Datum: x from the machine's middle to the left; y from the end beam's inner face, inward negative; z from the underside of the deck.
- Stiffens a carrier's 5 mm thick, 47 mm deep end beam where a tall sensor arch stands on it. Inward of x 530 the beam's lower edge slopes down, and at x 508 it is 51 mm deep. 500 N at the arch's top, shared by two legs, twists this corner with 226 N m.
- It joins a gusset plate at x 319 to the beam, and must reach past the leg's socket, which ends at x 590.
- A 9 mm cable enters through the beam at x 508, z -25 (opening 22 x 32, corner radius 10; its grommet's lip, 24.4 x 34.4, stands 1.5 proud of the beam's inner face) and leaves through the gusset by a 34 mm hole at y -25, z -26.
- A blind rivet nut M8 (hole 11, head 0.6 high) at x 500, y -37 holds the deck down.
- Two per machine, 400 a year; outdoors.

Twist calls for a closed section. The beam plate alone would see 3 x 226,000 / (47 x 5²) = 577 MPa. A square tube of 50 x 50 x 3 mm sees 226,000 / (2 x 47² x 3) = 17 MPa, and it is also a duct for the cable.

So the piece is plain S235 tube, sawn to 283 mm, drilled, welded in and powder coated. It runs from the gusset to x 602, 12 mm past the socket.

The cable comes in through a 36 mm hole in the wall that lies against the beam. That hole clears the grommet's lip and takes most of the wall's width. The beam is welded over it, but has its own opening there, which leaves a strip 8 mm high above and one of 11 mm below. These strips bridge the hole: the twist puts 226,000 / (2 x 47) = 2,400 N of shear into this wall, about 1,200 N into each strip. The upper one is worst 7 mm from the opening's middle, where the rounded corner leaves it 10 mm high: 6 x 1,200 x 7 / (5 x 10²) = 101 MPa, against a yield of 235. Even if it took all 2,400 N, it would see 202 MPa. So the opening, not the plain tube, sets the strength. The cable leaves by the open end at the gusset.

An 11 mm hole through the top wall takes the rivet nut. The tube's top lies 0.6 mm under the deck, so the deck is clamped on the nut's head.

The model, in CadQuery:

```python
"""Left torque tube.

The origin lies on the tube's axis (the brief's y -25, z -25.6) at the machine's middle. x runs to the right, so the tube lies at negative x; y runs outward, z up.
"""

import cadquery as cq

PLATE = 5
SHEET = 3
THIN = 2
WALL_X = 312
DECK_L = 1270
DECK_Z = 578
DECK_SLOT_PITCH = (1000, 1196)
SUPPORT = 50
TUBE_WALL = 3
BEAM_Y = DECK_L / 2
BEAM_WAY_X = 508
BEAM_WAY_Z = 550
GUSSET_X = WALL_X + THIN  # the gusset's near face: a 2 mm shim lies between it and the wall of the carrier's body
TORQUE_TUBE_X, TORQUE_TUBE_WAY = (GUSSET_X + PLATE, 602), 36  # behind each beam, from gusset to corner socket: it carries the arch's moment
RIVET_HEAD, RIVET_NUTS = 0.6, {4: (6, 6.9, 10.5, 5), 5: (7, 7.9, 12.5, 5.5), 8: (11, 12, 17, 8)}  # reduced head: hole, head, length, thread


def square_bar(x, length, w, r):
    return cq.Workplane("YZ", origin=(x, 0, 0)).rect(w, w).extrude(length).edges("|X").fillet(r)


TORQUE_TUBE = (0, BEAM_Y - SUPPORT / 2, DECK_Z - SHEET - RIVET_HEAD - SUPPORT / 2)  # the deck is clamped on the head of its rivet nut

i = -1

start = i * TORQUE_TUBE_X[0]
length = i * (TORQUE_TUBE_X[1] - TORQUE_TUBE_X[0])
tube = square_bar(start, length, SUPPORT, TUBE_WALL + 2).cut(
    square_bar(start, length, SUPPORT - 2 * TUBE_WALL, 2)
)

# For the arch's cables and for the deck's nut.
cable_way = (
    cq.Workplane("XZ", origin=(i * BEAM_WAY_X, SUPPORT / 2, BEAM_WAY_Z - TORQUE_TUBE[2]))
    .circle(TORQUE_TUBE_WAY / 2)
    .extrude(TUBE_WALL)
)
nut_hole = (
    cq.Workplane("XY", origin=(i * DECK_SLOT_PITCH[0] / 2, DECK_SLOT_PITCH[1] / 2 - TORQUE_TUBE[1], SUPPORT / 2))
    .circle(RIVET_NUTS[8][0] / 2)
    .extrude(-TUBE_WALL)
)

result = tube.cut(cable_way).cut(nut_hole)
```
